- Shields a safety scanner on the front left corner of a driverless pallet truck from scrapes by pallets and door frames. 300 a year.
- Datum: truck's centre line x = 0, floor z = 0, y negative toward the front.
- Scanner axis at x −408, y −960. Its body, z 107 to 193, reaches 52 mm from the axis to the left and to the front.
- It looks out over 270° between z 73 and 99; nothing may stand there.
- Its 28 × 28 mm status display faces diagonally outward, 48.5 mm from the axis, centred at z 150, and must be readable.
- Frame side: flat face at x −395, M8 threads at y −660 and −692, z 144.
- Bumper: flat face at y −950, M8 threads at x −268, z 135 and 168.
- A 5 mm roof plate that holds the scanner closes the guard at z 193 to 198.
- Room: no farther out than x −472, half the truck's width of 944 mm.

The guard must wrap the scanner closely yet leave its view free. One strip of 5 mm mild steel, laser-cut and bent six times with 8 mm inside radius, does this without a corner weld. Its ends lie flat on the frame's side and on the bumper, and each takes two M8 screws through 9 mm holes.

From both ends the wall slants outward, so that a pallet's edge slides along it instead of catching. Round the scanner it keeps about 3 mm from the body at the side and 5 mm in front. A diagonal facet stands before the display, with a 34 × 32 mm opening.

The strip is 86 mm high. Its lower edge at z 112 stays 13 mm above the scanner's window, and its upper edge at z 198 is flush with the roof plate, which is welded inside and stiffens the four bends round the scanner. The two hollow bends next to the screwed ends lie beyond it; each is stiffened by two 5 mm ribs, welded in at the strip's upper and lower edges. Mild steel bends and welds easily, and a dent can be straightened.

The model, in FreeCAD:

```python
"""Left scanner guard."""

import FreeCAD as App
import Part
from FreeCAD import Vector
from math import sin, tan

SIDES = (-1, 1)
CLEAR = {3: 3.4, 4: 4.5, 5: 5.5, 6: 6.6, 8: 9, 10: 11, 12: 13.5}  # clearance holes, ISO 273 medium
HALF = 395
FRONT_Y = -950
GUARD_T, GUARD_Z = 5, (112, 198)
GUARD_LINE = [(HALF + GUARD_T / 2, -645), (HALF + GUARD_T / 2, -740), (465, -913), (465, -976), (422, -1019), (374, -1019), (314, FRONT_Y - GUARD_T / 2), (255, FRONT_Y - GUARD_T / 2)]
GUARD_SIDE_SCREWS = [(-660, 144), (-692, 144)]
GUARD_FRONT_SCREWS = [(268, 135), (268, 168)]
X, Y, Z = Vector(1, 0, 0), Vector(0, 1, 0), Vector(0, 0, 1)


def outline(height, *corners):
    """A level face through corners (u, v, radius), rounded where the radius is not 0."""
    points, ends = [Vector(u, v, height) for u, v, radius in corners], []
    edges = []
    for before, p, after, corner in zip(points[-1:] + points, points, points[1:] + points[:1], corners):
        a, b, radius = (before - p).normalize(), (after - p).normalize(), corner[2]
        half = a.getAngle(b) / 2
        ends.append((p + a * (radius / tan(half)), p + b * (radius / tan(half))))
    for p, corner, (start, end), following in zip(points, corners, ends, ends[1:] + ends[:1]):
        radius = corner[2]
        if radius:
            a, b = (start - p).normalize(), (end - p).normalize()
            half = a.getAngle(b) / 2
            middle = p + (a + b).normalize() * (radius / sin(half) - radius)
            edges.append(Part.Arc(start, middle, end).toShape())
        edges.append(Part.LineSegment(end, following[0]).toShape())
    return Part.Face(Part.Wire(edges))


def beside(line, gap):
    """The polyline that runs so far to the left of another."""
    ways = [(Vector(*b) - Vector(*a)).normalize() for a, b in zip(line, line[1:])]
    mitres = [Z.cross(a + b) * (1 / (1 + a.dot(b))) for a, b in zip(ways[:1] + ways, ways + ways[-1:])]
    return [(p[0] + gap * m.x, p[1] + gap * m.y) for p, m in zip(line, mitres)]


def folded(height, thick, radius, *line):
    """The section of a sheet bent along its middle line, with that inside radius."""
    points = [Vector(*p) for p in line]
    lefts = [(b - a).cross(c - b).z > 0 for a, b, c in zip(points, points[1:], points[2:])]
    corners = []
    for side in SIDES:
        first, *bends, last = beside(line, side * thick / 2)
        corners += [(*first, 0), *((*p, radius + thick * (left != (side > 0))) for p, left in zip(bends, lefts)), (*last, 0)][::-side]
    return outline(height, *corners)


guard = folded(GUARD_Z[0], GUARD_T, 8, *GUARD_LINE).extrude(Z * (GUARD_Z[1] - GUARD_Z[0]))

window = (Vector(*GUARD_LINE[3]) + Vector(*GUARD_LINE[4])) * 0.5
opening = outline(-GUARD_T, (-17, -16, 5), (17, -16, 5), (17, 16, 5), (-17, 16, 5)).extrude(Z * (2 * GUARD_T))
place = App.Placement(Vector(window.x, window.y, 150), App.Rotation(X + Y, Z, X - Y))
cuts = [opening.transformed(place.toMatrix())]
for y, z in GUARD_SIDE_SCREWS:
    cuts.append(Part.makeCylinder(CLEAR[8] / 2, GUARD_T, Vector(HALF, y, z), X))
for x, z in GUARD_FRONT_SCREWS:
    cuts.append(Part.makeCylinder(CLEAR[8] / 2, GUARD_T, Vector(x, FRONT_Y, z), Y * -1))

result = guard.cut(cuts).mirror(Vector(0, 0, 0), X)
Part.show(result)
```
